House a three-lens camera on top of a round sensor arm, outdoors on a farm vehicle; 120 a year. Datum: the arm's axis at mid-length.

- The arm is 75 across and 156 long between its neighbours. M4 screws enter its top at ±50 along it. The camera's lead comes up at +65, and an antenna's lead at +58, 20 behind the axis.
- The 90 g camera is 138 long. It lies from 6.5 in front to 16 behind the axis, and from 48 to 67 up. Its lenses, 16 across, point forward at 0 and ±60, 56 up, and end 10.5 in front. It has M3 threads in its top, 8 behind the axis at ±30.
- A window, 148 × 24 × 2, covers the front from 43 to 67 up. It has a 16.5 hole for each lens, and its top corners are cut off by 8.
- A back plate closes the rear 30 behind the axis, with screws at 0 and ±62, 35 and 66 up.
- A flat stick-on antenna, 34 × 126, lies on top. Two pockets in its underside, 7 across and 2.5 deep, take the heads of the camera's screws.

Rain and hosing; all joints are sealed.

The camera's lenses stand out 4 mm and must enter their holes from behind, so the housing is a box open to the rear. I print it in PA12 powder: the saddle, chamber and screw posts come in one piece, and no mould has to be repaid.

Its underside is cut to the arm's 75 mm, which stops it from rocking. The floor is 41 mm up, 3.5 mm thick over the arm's crown. That leaves 7 mm under the camera for the M4 heads and the lead.

The camera hangs from the 3 mm roof by its two M3 screws. Two 9 mm holes in the roof let a driver reach the arm's screws before the camera goes in. The stick-on antenna then covers every hole in the roof.

The front wall is 4 mm thick. A 2 mm recess sets the window flush, and the lens holes are 16.5 mm. The ends are 8 mm thick, with 7 mm chamfers on the top corners and two shallow grooves. Chamfers of 10 mm would leave only 0.7 mm of wall at the chamber's top edges, too little to keep water out; 7 mm leaves 2.8 mm. The back plate needs 7 mm chamfers too, to cover the rim at these corners, and I ask its designer for them.

CAD program (build123d, mm):

```python
"""Camera housing. Origin: on the arm's axis at mid-length; x points to the rear, y up, and z along the arm to the vehicle's left."""

import math
from build123d import *

def grid(xs, ys):
    return [(x, y) for x in xs for y in ys]


def both(*values):
    return [sign * v for v in values for sign in (-1, 1)]


def mirrored(half):
    """A whole outline from its +x half."""
    return [*half, *[(-x, *rest) for x, *rest in reversed(half) if x]]


CLEAR = {3: 3.4, 4: 4.5, 5: 5.5, 6: 6.6, 8: 9, 10: 11, 12: 13.5}
PAIR = (1, -1)
ARM_D = 75
ARM_LONG = 156
MODULE_SCREW_Z = 50
CAMERA_FACE, CAMERA_BACK, CAMERA_TOP, LENS_Y, LENS_Z, LENS_D = -11, 30, 70, 56, (-60, 0, 60), 16
CAMERA_BACK_SCREWS, CAMERA_SEAMS = grid((66, 35), (-62, 0, 62)), (-4, 21)
CUT = Mode.SUBTRACT
PLANES = {"z": Plane.XY, "x": Plane.YZ, "y": Plane.XZ}  # points on them are (x, y), (y, z) and (x, z)
CENTRE = [(0, 0)]


def outline(points):
    """A face from its corners: (x, y), or (x, y, radius)."""
    spots, corners = [Vector(p[0], p[1]) for p in points], []
    for k, c in enumerate(spots):
        a, b = (spots[k - 1] - c).normalized(), (spots[(k + 1) % len(spots)] - c).normalized()
        r, half = points[k][2] if len(points[k]) > 2 else 0, math.radians(a.get_angle(b)) / 2
        corners.append([c + a * (r / math.tan(half)), c + (a + b).normalized() * (r / math.sin(half) - r), c + b * (r / math.tan(half))] if r else [c])
    with BuildSketch() as sketch:
        with BuildLine():
            for before, corner in zip([corners[-1], *corners], corners):
                Line(before[-1], corner[0])
                if len(corner) > 1:
                    ThreePointArc(*corner)
        make_face()
    return sketch.face()


def prism(face, start, end, along="z", mode=Mode.ADD, taper=0):
    way = Vector(*(along == axis for axis in "xyz"))
    extrude(Pos(way * start) * (PLANES[along] * face), amount=abs(end - start), dir=way * math.copysign(1, end - start), taper=taper, mode=mode)


def rounds(points, diameter, start, end, along="z", mode=Mode.ADD):
    middle = Pos(Vector(*(along == axis for axis in "xyz")) * ((start + end) / 2))
    with Locations(*[middle * PLANES[along].location * Pos(*p) for p in points]):
        Cylinder(diameter / 2, abs(end - start), mode=mode)


def holes(points, diameter, start, end, along="z"):
    rounds(points, diameter, start, end, along, CUT)


def block(xs, ys, zs, mode=Mode.ADD):
    with Locations(tuple(sum(span) / 2 for span in (xs, ys, zs))):
        Box(*(abs(b - a) for a, b in (xs, ys, zs)), mode=mode)


ARM_HALF = ARM_LONG / 2
MODULE_SCREWS = grid([0], both(MODULE_SCREW_Z))
CAMERA_CABLE = (0, 65)
PATCH_CABLE = (20, 58)


def module_side(top, corner):
    way = math.copysign(1, top)
    return outline([(y * way, z) for z, y in mirrored([(ARM_HALF, 10), (ARM_HALF, abs(top) - corner), (ARM_HALF - corner, abs(top))])])


CAMERA_FLOOR = 41
CAMERA_SCREWS = grid([8], both(30))
WINDOW_T = 2


def camera_window(play):
    return outline([(y, z) for z, y in mirrored([(74 + play, 43 - play), (74 + play, 59), (66, 67 + play)])])


with BuildPart() as p:
    prism(module_side(CAMERA_TOP, 7), CAMERA_FACE, CAMERA_BACK, "x")  # these chamfers leave 2.8 of wall at the chamber's top edges
    block((-50, 0), (0, 30), both(100), CUT)
    holes(CENTRE, ARM_D, -100, 100)
    block((CAMERA_FACE + 4, CAMERA_BACK), (CAMERA_FLOOR, CAMERA_TOP - 3), both(ARM_HALF - 8), CUT)
    rounds(CAMERA_BACK_SCREWS[:3], 6.5, CAMERA_BACK - 9, CAMERA_BACK, "x")
    for x, s in grid(CAMERA_SEAMS, PAIR):
        block((x - 0.5, x + 0.5), (0, CAMERA_TOP), (s * (ARM_HALF - 0.8), s * ARM_LONG), CUT)
    prism(camera_window(0.2), CAMERA_FACE, CAMERA_FACE + WINDOW_T, "x", CUT)
    holes(grid([LENS_Y], LENS_Z), LENS_D + 0.5, CAMERA_FACE, 0, "x")
    holes(CAMERA_BACK_SCREWS, 2.3, CAMERA_BACK - 8, CAMERA_BACK, "x")
    holes(MODULE_SCREWS, CLEAR[4], 0, CAMERA_FLOOR, "y")
    holes(MODULE_SCREWS, 9, CAMERA_FLOOR, CAMERA_TOP, "y")
    holes(CAMERA_SCREWS, CLEAR[3], CAMERA_FLOOR, CAMERA_TOP, "y")
    holes([CAMERA_CABLE], 8, 0, CAMERA_FLOOR + 1, "y")
    holes([PATCH_CABLE], 4, 0, CAMERA_TOP, "y")

result = p.part
```
